This fixed foot joins a palletizing robot's slewing reducer to its pedestal, lets the cables up the middle and houses their plugs; 300 are needed a year. From the pedestal's face (z = 0), eight M12 bolts stand at (±215, ±175) and (±175, ±215), and 8 mm dowels at (±216, 0). The reducer's output, 186 mm across with twelve M12 threads on a 150 mm circle, sits at z = 167, takes grease through its 73 mm middle, and brings 3,920 N m of tilt and 2,450 N m of torque. A 60 mm cable tube enters from below, its 88 mm flange (four M5 on 75 mm) against z = 143; a 296 x 114 mm plug plate stands at y = 235, centred at z = 79, with M5 screws at (±142, ±40) and (0, ±50); a 35 mm stop post is pressed in at (0, 186), its shoulder at z = 145; and a turning skirt, 282 mm inside, comes down to z = 146. Through holes in the skirt at z = 158, a grease gun reaches an M8 x 1 nipple, 210 degrees round from +x, and an 8 mm gauge pin enters on the +x side to set the slewing zero. An 8 mm dowel at (0, -75) clocks the reducer. From below, M5 screws hold an earth terminal at (-55, 0), against z = 143, and two cable clips at (20, -100) and (68, -100), against z = 127.

A hollow body with a heavy top, a plug box and a boss is a casting at 300 a year. Ductile iron, sand-cast round one core, gives it walls of about 8 mm round the cone, and of 16 to 19 mm at the plug box's sides and roof.

Under the reducer lies a 24 mm disc, from z = 143 to 167. The output centres in a recess 5 mm deep, and a 178 mm pocket below gives the twelve screw heads a milled seat. The neck is 204 mm across, well inside the turning skirt. A 7 mm gallery leads grease from its side to the reducer's face.

The foot is 490 mm square. Tilt pulls the worst bolt with 3,920,000 x 277 / 307,400 = 3.5 kN, which is light for M12. One dowel has a round hole and the other a 12 mm slot, so their spacing need not be exact.

The plug plate's face is milled round a 268 x 89 mm opening. The stop post's socket is 40 mm deep, with a 12 mm hole beneath it for knocking out a bent post.

CAD program (FreeCAD, mm):

```python
"""Base."""

import FreeCAD as App
import Part
from FreeCAD import Vector
import math


def polar(r, angle, about=(0, 0)):
    return about[0] + r * math.cos(math.radians(angle)), about[1] + r * math.sin(math.radians(angle))


def circle_of(count, d, first=0, about=(0, 0)):
    return [polar(d / 2, first + 360 * k / count, about) for k in range(count)]


def grid(xs, ys):
    return [(x, y) for x in xs for y in ys]


DRAFT = 1.5
STOCK = 3
LEAD, REAM_ROOM = 0.5, 1.5  # lead-in chamfer; how much further than a reamer its drill runs
PITCH = {3: 0.5, 4: 0.7, 5: 0.8, 6: 1, 8: 1.25, 10: 1.5, 12: 1.75, 16: 2}
CORE = {m: round(m - pitch, 1) for m, pitch in PITCH.items()}  # tap drills
CLEAR = {3: 3.4, 4: 4.5, 5: 5.5, 6: 6.6, 8: 9, 10: 11, 12: 13.5, 16: 17.5}
NIPPLE_M = 8
FINE = 1
RV1_OUT, RV1_OUT_M, RV1_OUT_HOLES, RV1_OUT_DOWEL = 186, 12, circle_of(12, 150, 15), (0, -75)
PILOT_DEEP = 5  # an output's recess in the piece that it is bolted to
BORED_TO, G8 = 100, 0.05  # larger seats are circle-milled, not bored, and have so much more room
DOWEL_D = 8
DOWEL_DEEP = 10
ZERO_D = 8  # each axis is mastered with a gauge pin through two reamed holes
FOOT_W, FOOT_R, FOOT_T, SOLE_W, SOLE_T = 490, 45, 20, 456, 3
FOOT_M, FOOT_BOLTS = 12, grid((-215, 215), (-175, 175)) + grid((-175, 175), (-215, 215))
FOOT_DOWELS, FOOT_SLOT = [(-216, 0), (216, 0)], 12  # the second dowel stands in a slot, and only clocks the base
CONE_LOW, CONE_HIGH, CONE_H, BASE_WALL, CEILING = 394, 342, 143, 8, 127
NECK_D, J1_FACE, NECK_POCKET = 204, 167, 178
GALLERY_ANGLE, GALLERY_Z, GALLERY_R, GALLERY_D = 210, 158, 36, NIPPLE_M - FINE  # grease enters under the reducer
BOX_W, BOX_Y, PORT_W, PORT_LOW, PORT_HIGH = 300, 235, 268, 34.5, 123.5  # connector box
BOX_RIB, RIB_TOP = ((4 - BOX_W / 2, BOX_W / 2 - 4), (BOX_Y - 15, BOX_Y - 1)), 158
PANEL_Z = 79
PANEL_SCREWS = grid((-142, 142), (-40, 40)) + grid((0,), (-50, 50))
BASE_EARTH = (-55, 0)
BASE_CLIPS = grid((20, 68), (-100,))
STOP_SPIGOT = 35
STOP_DEEP = 40
STOP_BOSS = 62
KNOCK_OUT = 12
J1_BUFFER, BUFFER_SEAT = (0, 186), CONE_H + 2
TUBE_D = 60
TUBE_SCREWS = circle_of(4, 75, 45)
ORIGIN = [(0, 0)]


def bore(d, z0, z1, at=ORIGIN):
    return [Part.makeCylinder(d / 2, abs(z1 - z0), Vector(x, y, min(z0, z1))) for x, y in at]


def block(xs, ys, zs):
    return Part.makeBox(xs[1] - xs[0], ys[1] - ys[0], zs[1] - zs[0], Vector(xs[0], ys[0], zs[0]))


def funnel(d, mouth, way, size, at=ORIGIN):
    """A 45 degree cone at the mouth of a hole that runs in the direction way."""
    axis = Vector(0, 0, 1 if way > 0 else -1)
    return [Part.makeCone(d / 2 + size, d / 2, size, Vector(x, y, mouth), axis) for x, y in at]


def fitted(d):
    return d if d <= BORED_TO else d + G8


def seat(d, mouth, end, at=ORIGIN):
    """A fitting bore with its lead-in."""
    return bore(fitted(d), mouth, end, at) + funnel(fitted(d), mouth, end - mouth, LEAD, at)


def tapped(m, mouth, end, at=ORIGIN):
    """A blind thread; the core hole runs three pitches further."""
    return bore(m, mouth, end, at) + bore(CORE[m], end, end + 3 * PITCH[m] * (1 if end > mouth else -1), at)


def reamed(d, mouth, end, at=ORIGIN):
    return bore(d, mouth, end, at) + bore(d - 0.2, end, end + math.copysign(REAM_ROOM, end - mouth), at)


def stop_socket(mouth, way, at):
    return (seat(STOP_SPIGOT, mouth, mouth + way * STOP_DEEP, [at])
            + bore(KNOCK_OUT, mouth, mouth + way * (STOP_DEEP + 10), [at]))


def facing(origin, z_dir, x_dir):
    return App.Placement(origin, App.Rotation(x_dir, z_dir.cross(x_dir), z_dir, "ZXY"))


def radial(angle, height):
    """A frame that looks out from the z axis at a height; its y points up."""
    turn = App.Placement(Vector(0, 0, 0), App.Rotation(Vector(0, 0, 1), angle))
    return turn * facing(Vector(0, 0, height), Vector(1, 0, 0), Vector(0, 1, 0))


def placed(tools, frame):
    return [tool.transformed(frame.toMatrix()) for tool in tools]


def outline(*corners, z=0):
    """A closed wire; a corner (x, y, r) is rounded."""
    points = [Vector(c[0], c[1], z) for c in corners]
    count = len(points)
    bends = []
    for k, corner in enumerate(corners):
        p = points[k]
        if len(corner) < 3:
            bends.append((p, None, p))
            continue
        r = corner[2]
        a = (points[k - 1] - p).normalize()
        b = (points[(k + 1) % count] - p).normalize()
        half = a.getAngle(b) / 2
        reach = r / math.tan(half)
        middle = p + (a + b).normalize() * (r / math.sin(half) - r)
        bends.append((p + a * reach, middle, p + b * reach))
    edges = []
    for k, (start, middle, end) in enumerate(bends):
        if middle is not None:
            edges.append(Part.Arc(start, middle, end).toShape())
        edges.append(Part.LineSegment(end, bends[(k + 1) % count][0]).toShape())
    return Part.Wire(edges)


def upright(*corners):
    """The face of an outline that stands on the XZ plane."""
    wire = outline(*corners)
    wire.rotate(Vector(0, 0, 0), Vector(1, 0, 0), 90)
    return Part.Face(wire)


def turned(*corners):
    return upright(*corners).revolve(Vector(0, 0, 0), Vector(0, 0, 1), 360)


def rounded_box(xs, ys, r):
    return (xs[0], ys[0], r), (xs[1], ys[0], r), (xs[1], ys[1], r), (xs[0], ys[1], r)


def round_far_edge(form, z, r):
    return form.makeFillet(r, [e for e in form.Edges if abs(e.CenterOfMass.z - z) < 0.01])


def drafted(xs, ys, r, z0, z1, edge=0, angle=DRAFT):
    """The rounded box at z0, drawn to z1 with draft; the far edge is rounded."""
    inset = abs(z1 - z0) * math.tan(math.radians(angle))
    near = outline(*rounded_box(xs, ys, r), z=z0)
    far = outline(*rounded_box((xs[0] + inset, xs[1] - inset), (ys[0] + inset, ys[1] - inset), r - inset), z=z1)
    form = Part.makeLoft([near, far], True, True)
    return round_far_edge(form, z1, edge) if edge else form


def drafted_round(d, at, z0, z1, edge=0, angle=DRAFT):
    """The circle at z0, drawn to z1 with draft; the far edge is rounded."""
    height = abs(z1 - z0)
    form = Part.makeCone(d / 2, d / 2 - height * math.tan(math.radians(angle)), height,
                         Vector(at[0], at[1], z0), Vector(0, 0, 1 if z1 > z0 else -1))
    return round_far_edge(form, z1, edge) if edge else form


NECK_TOP, NECK_R = J1_FACE + PILOT_DEEP + STOCK, NECK_D / 2 + 0.6
DOWEL_SLOT = (FOOT_DOWELS[1][0] - FOOT_SLOT / 2, FOOT_DOWELS[1][0] + FOOT_SLOT / 2), (-DOWEL_D / 2, DOWEL_D / 2)
PANEL_SEAT = facing(Vector(0, BOX_Y, PANEL_Z), Vector(0, 1, 0), Vector(-1, 0, 0))


def base_form():
    foot = (-FOOT_W / 2, FOOT_W / 2)
    sole = (-SOLE_W / 2, SOLE_W / 2)
    form = drafted(foot, foot, FOOT_R, SOLE_T, FOOT_T, 3)
    form = form.fuse(drafted(sole, sole, FOOT_R - 15, SOLE_T, -STOCK, angle=10))
    # the cone runs out into the top of the foot with a radius of 8
    cone = turned((0, FOOT_T - 5), (CONE_LOW / 2 + 20, FOOT_T - 5), (CONE_LOW / 2 + 20, FOOT_T), (CONE_LOW / 2, FOOT_T, 8),
                  (CONE_HIGH / 2, CONE_H, 7), (NECK_D / 2 + 1, CONE_H, 5), (NECK_D / 2, NECK_TOP), (0, NECK_TOP))
    form = form.fuse(cone).removeSplitter()
    form = form.fuse(drafted((-BOX_W / 2 - 3, BOX_W / 2 + 3), (60, BOX_Y + 2 * STOCK), 6, FOOT_T - 1, CONE_H - 1, 3))  # connector box
    form = form.fuse(drafted(*BOX_RIB, 5, CONE_H - 2, RIB_TOP, 3))
    form = form.fuse(drafted_round(STOP_BOSS - 6, J1_BUFFER, CONE_H - 10, BUFFER_SEAT + STOCK, angle=5))
    return form.removeSplitter()


def base_core():
    inset = 2 * BASE_WALL
    core = turned((0, -STOCK), (CONE_LOW / 2 - BASE_WALL, -STOCK), ((CONE_LOW - inset) / 2, FOOT_T), ((CONE_HIGH - inset) / 2 + 3, CEILING, 10),
                  (NECK_POCKET / 2 - STOCK, CEILING, 4), (NECK_POCKET / 2 - STOCK, CONE_H - STOCK), (TUBE_D / 2 - STOCK, CONE_H - STOCK),
                  (TUBE_D / 2 - STOCK, NECK_TOP), (0, NECK_TOP))
    port = upright(*rounded_box((-PORT_W / 2, PORT_W / 2), (PORT_LOW, PORT_HIGH), 8))
    core = core.fuse(port.extrude(Vector(0, BOX_Y + 40, 0))).removeSplitter()
    return core.cut(drafted_round(STOP_BOSS + 2, J1_BUFFER, CONE_H, BUFFER_SEAT - STOP_DEEP - 8, 5))  # the stop post's boss


base = base_form().cut(base_core())

cuts = [block((-FOOT_W, FOOT_W), (-FOOT_W, FOOT_W), (-10, 0))]  # sole
cuts += bore(NECK_POCKET, CEILING - 1, CONE_H)
cuts += bore(NECK_D + 20, J1_FACE + PILOT_DEEP, J1_FACE + 20)
cuts += seat(RV1_OUT, J1_FACE + PILOT_DEEP, J1_FACE)
cuts += seat(TUBE_D, CONE_H, J1_FACE)
cuts += bore(CLEAR[RV1_OUT_M], CONE_H, J1_FACE, RV1_OUT_HOLES)
cuts += tapped(5, CONE_H, CONE_H + 12, [*TUBE_SCREWS, BASE_EARTH])
cuts += tapped(5, CEILING, CEILING + 10, BASE_CLIPS)
cuts += bore(CLEAR[FOOT_M], 0, FOOT_T, FOOT_BOLTS)
cuts += bore(DOWEL_D, 0, FOOT_T, FOOT_DOWELS[:1])
cuts.append(Part.Face(outline(*rounded_box(*DOWEL_SLOT, 3))).extrude(Vector(0, 0, FOOT_T)))
cuts += bore(STOP_BOSS, BUFFER_SEAT, BUFFER_SEAT + 10, [J1_BUFFER])
cuts += stop_socket(BUFFER_SEAT, -1, J1_BUFFER)
cuts += reamed(DOWEL_D, J1_FACE, J1_FACE - DOWEL_DEEP, [RV1_OUT_DOWEL])
cuts += bore(GALLERY_D, J1_FACE, GALLERY_Z - 4, [polar(GALLERY_R, GALLERY_ANGLE)])
cuts += placed(bore(GALLERY_D, NECK_R + 1, GALLERY_R + 1) + bore(NIPPLE_M, NECK_R + 1, NECK_R - 8),
               radial(GALLERY_ANGLE, GALLERY_Z))
# J1 is mastered through the ring's skirt, with the arm over the base's front
cuts += placed(bore(ZERO_D, NECK_R + 1, NECK_R - DOWEL_DEEP), radial(0, GALLERY_Z))
cuts.append(block((-BOX_W, BOX_W), (BOX_Y, BOX_Y + 20), (FOOT_T + 1, CONE_H)))  # the connector plate's seat
cuts += placed(tapped(5, 0, -12, PANEL_SCREWS), PANEL_SEAT)

for tool in cuts:
    base = base.cut(tool)

result = base.removeSplitter()
Part.show(result)
```
